On top of the router's moving carriage, a dust duct needs an outlet to the hall's extraction hose. Take the middle of the opening in the duct's flat roof as datum. The opening is 280 mm along the duct and 144 mm across, and air arrives from both directions. Two flat cheeks, 152 mm apart inside, will close the sides along the duct.

You design the single piece between them that narrows the opening to the hose's spigot, which is 140 mm outside, 136 mm inside and 55 mm long. The spigot's end may be 200 mm above the roof at most. Suction is up to 3 kPa, and the hose drags at the spigot with about 100 N as the carriage moves. Number per year: 200.

Air comes from both ends, so the piece is symmetrical: two sloping sides and a flat top. It is one strip of 2 mm DC01, 152 mm wide, laser cut, folded twice and welded to roof and cheeks.

The feet stand 300 mm apart over the outside, just beyond the 280 mm opening. The sides rise at about 56 degrees to a top 97 mm above the roof, so the spigot ends at 152 mm. The top is 168 mm long, which leaves 14 mm beside the spigot for its weld, and its hole is 136 mm, flush with the bore.

The strip's ends are cut square, so on a sloping side the inner edge lies 1.1 mm lower than the outer one. The outer edge therefore stops 1.2 mm above the roof: the inner edge rests on it, and the gap outside takes the weld.

The part in CadQuery (millimetres):

```python
"""Outlet band. Heights count from the floor: the datum on the duct's roof is at z = 2378."""

import math
import cadquery as cq

SHEET = 2
BIG_SPIGOT = 140
MANIFOLD_TOP = 2378
OUTLET_FOOT = 150
OUTLET_NECK = 84
OUTLET_Y = 78
OUTLET_TOP = 2475

# The outer face of the sloping side, and the sheet's thickness inside it
foot_z = MANIFOLD_TOP + 1.2
run, rise = OUTLET_FOOT - OUTLET_NECK, OUTLET_TOP - foot_z
slope = math.hypot(run, rise)
inner_foot = (OUTLET_FOOT - SHEET * rise / slope, foot_z - SHEET * run / slope)

# Each bend has an inside radius of one thickness
bend_x = OUTLET_NECK - 2 * SHEET * (slope - run) / rise
bend_z = OUTLET_TOP - 2 * SHEET
side = math.atan2(run, rise)
top = math.pi / 2
middle = (side + top) / 2


def on_bend(radius, angle):
    """A point of the bend, at an angle from the x axis."""
    return (bend_x + radius * math.cos(angle), bend_z + radius * math.sin(angle))


band = (
    cq.Workplane("XZ", origin=(0, OUTLET_Y - SHEET, 0))
    .moveTo(OUTLET_FOOT, foot_z)
    .lineTo(*on_bend(2 * SHEET, side))
    .threePointArc(on_bend(2 * SHEET, middle), on_bend(2 * SHEET, top))
    .lineTo(0, OUTLET_TOP)
    .lineTo(0, OUTLET_TOP - SHEET)
    .lineTo(*on_bend(SHEET, top))
    .threePointArc(on_bend(SHEET, middle), on_bend(SHEET, side))
    .lineTo(*inner_foot)
    .close()
    .extrude(2 * (OUTLET_Y - SHEET))
    .mirror("YZ", union=True)
)

spigot_hole = (
    cq.Workplane("XY", origin=(0, 0, OUTLET_TOP - 2 * SHEET))
    .circle(BIG_SPIGOT / 2 - SHEET)
    .extrude(3 * SHEET)
)

result = band.cut(spigot_hole)
```
